Between neighbouring poles of our alternator's rotor, two metal wedges hold the field coils against spin. We need insulation between those wedges and the coils: one gap's worth, 4 gaps a rotor, 2,400 gaps a year.

Datums are the shaft's axis, the gap's centre line and the middle of the core.
- Coil flanks: two faces at 45° to the centre line, opening outward. They run from 115 to 129 mm out and would meet at 109.6 mm.
- Wedges: each 30 mm long, centred 50 mm either side of the middle. They bear on the flanks from 117 to 127 mm out. Their inner face is flat.
- An M6 screw pulls each wedge inward along the centre line.
- The rotor's outside is at 133.2 mm.

At the 2,250 rpm trip (236 rad/s) each coil side, 1.9 kg centred 59 mm from its pole's centre line, pushes sideways on the pair of wedges. The coils run hot and are varnished.

One trough serves both wedges and both coils. Separate pieces under each wedge would double the count and could shift while the screws are tightened.

Each coil side pushes with 1.9 × 0.059 × 236² = 6,200 N. The two wedges bear on it over 2 × 30 × 14.1 = 850 mm², so spin presses the paper with about 7.3 N/mm². Aramid paper 0.5 mm thick is chosen for that pressure and for the heat.

The floor is about 12 mm wide and lies 116 mm out, under the wedges' flat faces. The sides rise at 45° to 130 mm, just past the coils' outer corners and about 4 mm beyond the wedges' contact. The length of 146 mm gives 8 mm beyond the outer end of each wedge. These margins keep bare metal away from the copper.

Two 6.6 mm holes, 100 mm apart, pass the screws and also locate the strip. A rule die cuts outline and holes in one stroke; two creases then form the trough.

The model, in CadQuery:

```python
"""Wedge liner. Insulates two field coils from the pair of wedges between them."""

import math
import cadquery as cq

POLE_W = 90
COIL_BUILD = 32
POLE_LINER_T = 0.5
COIL_WEDGE_L, COIL_WEDGE_SPAN, COIL_WEDGE_R = 30, 100, (117, 123, 128.5)  # root, screw seat and tips
CLEAR = {4: 4.5, 4.8: 5.1, 5: 5.5, 6: 6.6, 8: 9, 10: 11, 12: 13.5}  # a rivet's hole is 4.9 once it is coated


def coil_apex(over):
    """The radius at which the flanks of two field coils would meet, each with so much laid over it."""
    return math.sqrt(2) * (POLE_W / 2 + POLE_LINER_T + COIL_BUILD + over)


apex, low, high = coil_apex(POLE_LINER_T / 2), COIL_WEDGE_R[0] - 1, COIL_WEDGE_R[2] + 1.5
half_t = POLE_LINER_T / 2
bend = half_t * math.tan(math.radians(22.5))  # sideways shift of a 45 degree bend's corners
tip = half_t / math.sqrt(2)  # shift of the corners at the square-cut tips

# right half of the section, from the underside round to the inside
right = [
    (low - apex + bend, low - half_t),
    (high - apex + tip, high - tip),
    (high - apex - tip, high + tip),
    (low - apex - bend, low + half_t),
]
left = [(-y, z) for y, z in reversed(right)]

result = (
    cq.Workplane("YZ")
    .polyline(right + left)
    .close()
    .extrude((COIL_WEDGE_SPAN + COIL_WEDGE_L + 16) / 2, both=True)
    # inside, then outside of the bends
    .edges("|X").edges(">>Z[1]").fillet(POLE_LINER_T)
    .edges("|X").edges("<Z").fillet(2 * POLE_LINER_T)
    .faces("<Z").workplane(origin=(0, 0, 0))
    .pushPoints([(-COIL_WEDGE_SPAN / 2, 0), (COIL_WEDGE_SPAN / 2, 0)])
    .hole(CLEAR[6])
)
```
